Half of a spherical motor's housing and magnetic return. Datum: ball centre, z up, split plane y = 0, this half at y > 0.

- Twelve poles, backs spherical at R68, at azimuths 22.5°, 67.5°, 112.5°, 157.5° and latitudes 0°, ±33°. Each has a radial M5 screw from outside, a 3 mm pin 3 mm proud, 5 mm up and 5 mm clockwise, and two leads 11° anticlockwise, in a 3.9 mm sleeve bonded into the wall. Each brings 0.43 mWb and pulls inward with 225 N.
- Three ball supports at 45°, 90°, 135°, 33° from straight down: 15.85 mm barrel with its shoulder at R70.5, M12 tail, nut face at R76.6.
- Other half: M5 screws at (±70, 52) and (±72.5, −42) in x, z, reaching 7 mm in; 5 mm pins at (±71, 41.5), 8 mm in.
- Base: 50 mm socket, 7.5 mm deep, floor at z = −84, M5 screws at radius 18, azimuths 45° and 135°, reaching 8 mm in; 4 mm pin at 90°, 6 mm in.
- The 10 mm shaft tilts 30° freely and must stop before 36°.
- 5 a year.

One piece must hold twelve poles true to a centre and return their flux, so it is milled from solid mild steel S235. At five a year a casting pattern isn't worth making.

The wall runs from R68 to R77.5. Each pole's flux splits two ways: 0.215 mWb through 9.5 × 16 mm is 1.4 T, which mild steel carries.

The floor under the supports is a cone square to their axes, so each 16 mm bore starts square to the surface and guides its barrel over about 8 mm. A spot face outside takes the nut. The 9 mm radii in the floor are the ball mill's.

The mouth is a 34.5° cone, placed so that the shaft lies along it instead of striking an edge.

Four lugs, 9 mm thick, are tapped M5. The holes for the 5 mm pins are 4.98 mm, so the pins stay in this half. The foot is 25.5 mm thick, enough for blind M5 threads 11 mm deep.

The part in build123d (millimetres):

```python
"""Front stator half. The half with the tapped lugs, which keeps the dowels."""

from functools import cache
from math import acos, asin, atan2, cos, degrees, hypot, radians, sin, sqrt, tan
from build123d import *

SHELL_R, SHELL_INNER_R = 77.5, 68
NECK_R, RIM_Z, MOUTH_ANGLE = 56, 61, 34.5  # the mouth is the tilt stop: the shaft lies down along its cone
LEDGE_Z, FLOOR_Z, FLOOR_CONE = -48, -58.5, 62.5  # FLOOR_CONE: from the centre, along a support
FLOOR_FILLET = 9  # left by the ball mill
STEP_R, STEP_Z, FOOT_Z = 27.5, -76, -84
SPIGOT_D, SPIGOT_PLAY = 50, 0.08
LEAD_IN = 0.5
DOWEL_PRESS = 0.02
DOWEL_LOOSE = 0.1
LUG_T = 9
TOP_SCREW, TOP_LUG_R = (70, 52), 5.2
TOP_HEEL, TOP_HEEL_R, TOP_HEEL_SLOPE = (74.5, 39), 3, 25
TOP_RAMP, TOP_VALLEY_R = 30, 5
LUG_DOWEL = (71, 41.5)
LUG_DOWEL_D = 5
DOWEL_FLOAT = 0.6  # one of the rear half's dowel holes is a slot, so the two pitches needn't agree
LOW_SCREW, LOW_LUG_R, LOW_RAMP = (72.5, -42), 5.5, 30
LUG_FILLET = 4.2  # left by the end mill
M5 = 5
M5_TAP_DRILL = 4.2
M5_CLEAR = 5.5
DRILL_POINT = 118
RINGS, COLUMNS = (33, 0, -33), 8
POLE_DOWEL, POLE_DOWEL_D, POLE_DOWEL_L = (-5, 5), 3, 8
POLE_DOWEL_FROM = 63
COIL_BACK = 65
LEAD_HOLE_D = 4
LEAD_TURN = 11
SUPPORT_LEAN, SUPPORT_TURNS = 33, (45, 90, 135)
UNIT_TO = 56
HOLDER_D = 16
HOLDER_TO = 70.5
HOLDER_CLEAR = 12.5
NUT_SEAT_D, NUT_SEAT = 22, 76.6  # spot face
FOOT_PCD = 36
FOOT_TURNS = (45, 135)
FOOT_THREAD = 11
FOOT_DRILLED = 14
FOOT_DOWEL_D = 4
FOOT_DOWEL_DEPTH = 7
SHAFT_D = 10
UP = (Align.CENTER, Align.CENTER, Align.MIN)
DOWN = (Align.CENTER, Align.CENTER, Align.MAX)


def leg(hypotenuse, other):
    return sqrt(hypotenuse**2 - other**2)


def polar(length, angle, about=(0, 0)):
    return about[0] + length * cos(radians(angle)), about[1] + length * sin(radians(angle))


def point_depth(d):
    return d / 2 / tan(radians(DRILL_POINT / 2))


NECK_Z = leg(SHELL_R, NECK_R)
STEP_TOP = -leg(SHELL_R, STEP_R)
SPIGOT_R = (SPIGOT_D - SPIGOT_PLAY) / 2
THROAT = polar(SHELL_INNER_R, 90 - MOUTH_ANGLE - degrees(asin(SHAFT_D / 2 / SHELL_INNER_R)))
MOUTH_R = THROAT[0] + (RIM_Z - THROAT[1]) * tan(radians(MOUTH_ANGLE))
POLE_TURNS = [(k + 0.5) * 360 / COLUMNS for k in range(COLUMNS // 2)]


def radial(turn, latitude):
    """A frame at the ball's centre: z points outward, x east and y north."""
    return Rot(0, 0, turn + 90) * Rot(90 - latitude, 0, 0)


POLE_FRAMES = [radial(turn, ring) for ring in RINGS for turn in POLE_TURNS]
SUPPORT_FRAMES = [radial(turn, SUPPORT_LEAN - 90) for turn in SUPPORT_TURNS]
LEAD_FRAMES = [radial(turn + LEAD_TURN, ring) for ring in RINGS for turn in POLE_TURNS]
FOOT_HOLES = [polar(FOOT_PCD / 2, turn) for turn in FOOT_TURNS]
FOOT_DOWEL = (0, FOOT_PCD / 2)
LUG_SCREWS = [(side * x, z) for x, z in (TOP_SCREW, LOW_SCREW) for side in (1, -1)]
LUG_DOWELS = [(side * LUG_DOWEL[0], LUG_DOWEL[1]) for side in (1, -1)]


@cache
def drilled(d, depth, thread=0, thread_depth=0):
    """A blind hole that runs down from z = 0 and ends in the drill's point."""
    with BuildPart() as hole:
        with BuildSketch(Plane.XZ):
            mouth = [(thread / 2, 0), (thread / 2, -thread_depth), (d / 2, -thread_depth)] if thread else [(d / 2, 0)]
            Polygon((0, 0), *mouth, (d / 2, -depth), (0, -depth - point_depth(d)), align=None)
        revolve(axis=Axis.Z)
    return hole.part


def floor_r(z):
    return (FLOOR_CONE + z * cos(radians(SUPPORT_LEAN))) / sin(radians(SUPPORT_LEAN))


@cache
def shell_section():
    """The shell's wall, as radius and height."""
    floor, ledge = (floor_r(FLOOR_Z), FLOOR_Z), (leg(SHELL_INNER_R, LEDGE_Z), LEDGE_Z)
    with BuildSketch() as wall:
        with BuildLine():
            Polyline((0, FLOOR_Z), floor, (floor_r(LEDGE_Z), LEDGE_Z), ledge)
            ThreePointArc(ledge, (SHELL_INNER_R, 0), THROAT)
            Polyline(THROAT, (MOUTH_R, RIM_Z), (NECK_R - LEAD_IN, RIM_Z), (NECK_R, RIM_Z - LEAD_IN), (NECK_R, NECK_Z))
            ThreePointArc((NECK_R, NECK_Z), (SHELL_R, 0), (STEP_R, STEP_TOP))
            Polyline((STEP_R, STEP_TOP), (STEP_R, STEP_Z), (SPIGOT_R, STEP_Z), (SPIGOT_R, FOOT_Z + LEAD_IN), (SPIGOT_R - LEAD_IN, FOOT_Z), (0, FOOT_Z), (0, FLOOR_Z))
        make_face()
        fillet([wall.vertices().sort_by_distance(corner)[0] for corner in (floor, ledge)], FLOOR_FILLET)
    return wall.sketch


@cache
def lug_outlines():
    """The upper and the lower lug on one edge of the split; their roots lie inside the wall."""
    root_r = (SHELL_R + SHELL_INNER_R) / 2
    span = (TOP_HEEL[0] - TOP_SCREW[0], TOP_HEEL[1] - TOP_SCREW[1])
    flank = degrees(atan2(span[1], span[0]) + acos((TOP_LUG_R - TOP_HEEL_R) / hypot(*span)))
    crest = polar(TOP_LUG_R, 90 + TOP_RAMP, TOP_SCREW)
    valley = (crest[0] - (crest[1] - NECK_Z) / tan(radians(TOP_RAMP)), NECK_Z)
    heel = polar(TOP_HEEL_R, TOP_HEEL_SLOPE - 90, TOP_HEEL)
    brow = polar(LOW_LUG_R, LOW_RAMP, LOW_SCREW)
    sole = polar(LOW_LUG_R, -90, LOW_SCREW)
    with BuildSketch() as lugs:
        with BuildLine():
            Polyline(polar(TOP_HEEL_R * 3, 180 + TOP_HEEL_SLOPE, heel), (leg(root_r, NECK_Z), NECK_Z), valley, crest)
            RadiusArc(crest, polar(TOP_LUG_R, flank, TOP_SCREW), TOP_LUG_R)
            Line(polar(TOP_LUG_R, flank, TOP_SCREW), polar(TOP_HEEL_R, flank, TOP_HEEL))
            RadiusArc(polar(TOP_HEEL_R, flank, TOP_HEEL), heel, TOP_HEEL_R)
            Line(heel, polar(TOP_HEEL_R * 3, 180 + TOP_HEEL_SLOPE, heel))
        make_face()
        fillet(lugs.vertices().sort_by_distance(valley)[0], TOP_VALLEY_R)
        with BuildLine():
            Polyline(sole, (leg(root_r, sole[1]), sole[1]), polar(LOW_LUG_R * 3, 90 + LOW_RAMP, brow), brow)
            RadiusArc(brow, sole, LOW_LUG_R)
        make_face()
    return lugs.sketch


@cache
def shell_blank():
    """Half of the shell, y > 0, with its four lugs."""
    with BuildPart() as half:
        with BuildSketch(Plane.XZ):
            add(shell_section())
        revolve(axis=Axis.Z, revolution_arc=180)
        with BuildSketch(Plane.XZ):
            add(lug_outlines())
            mirror(about=Plane.YZ)
        extrude(amount=LUG_T, dir=(0, 1, 0))
        roots = [e for e in half.edges() if abs(e.center().length - SHELL_R) < 0.01 and 1 < e.center().Y < LUG_T - 1 and e.center().Z < LUG_DOWEL[1]]
        fillet(roots, LUG_FILLET)
    return half.part


lug_hole_d = M5
dowel_hole_d = LUG_DOWEL_D - DOWEL_PRESS
keeps_dowels = True

with BuildPart() as half:
    add(shell_blank())
    with BuildSketch(Plane.XZ):
        with Locations(*LUG_SCREWS):
            Circle(lug_hole_d / 2)
        with Locations(*LUG_DOWELS):
            Circle(dowel_hole_d / 2)
        if not keeps_dowels:
            with Locations(LUG_DOWELS[1]):
                SlotCenterToCenter(DOWEL_FLOAT, dowel_hole_d)
    extrude(amount=LUG_T, dir=(0, 1, 0), mode=Mode.SUBTRACT)
    with Locations(*[frame * Pos(0, 0, COIL_BACK) for frame in POLE_FRAMES]):
        Cylinder(M5_CLEAR / 2, SHELL_R - COIL_BACK, align=UP, mode=Mode.SUBTRACT)
    with Locations(*[frame * Pos(0, 0, COIL_BACK) for frame in LEAD_FRAMES]):
        Cylinder(LEAD_HOLE_D / 2, SHELL_R - COIL_BACK, align=UP, mode=Mode.SUBTRACT)
    with Locations(*[frame * Pos(*POLE_DOWEL, POLE_DOWEL_FROM) * Rot(180, 0, 0) for frame in POLE_FRAMES]):
        add(drilled(POLE_DOWEL_D + DOWEL_LOOSE, POLE_DOWEL_L + 1), mode=Mode.SUBTRACT)
    with Locations(*SUPPORT_FRAMES):
        with Locations((0, 0, HOLDER_TO)):
            Cylinder(HOLDER_D / 2, HOLDER_TO - UNIT_TO, align=DOWN, mode=Mode.SUBTRACT)
            Cylinder(HOLDER_CLEAR / 2, SHELL_R - HOLDER_TO, align=UP, mode=Mode.SUBTRACT)
        with Locations((0, 0, NUT_SEAT)):
            Cylinder(NUT_SEAT_D / 2, 1, align=UP, mode=Mode.SUBTRACT)
    with Locations(*[Pos(*at, FOOT_Z) * Rot(180, 0, 0) for at in FOOT_HOLES]):
        add(drilled(M5_TAP_DRILL, FOOT_DRILLED, M5, FOOT_THREAD), mode=Mode.SUBTRACT)
    if keeps_dowels:
        with Locations(Pos(*FOOT_DOWEL, FOOT_Z) * Rot(180, 0, 0)):
            add(drilled(FOOT_DOWEL_D - DOWEL_PRESS, FOOT_DOWEL_DEPTH), mode=Mode.SUBTRACT)

result = half.part
```
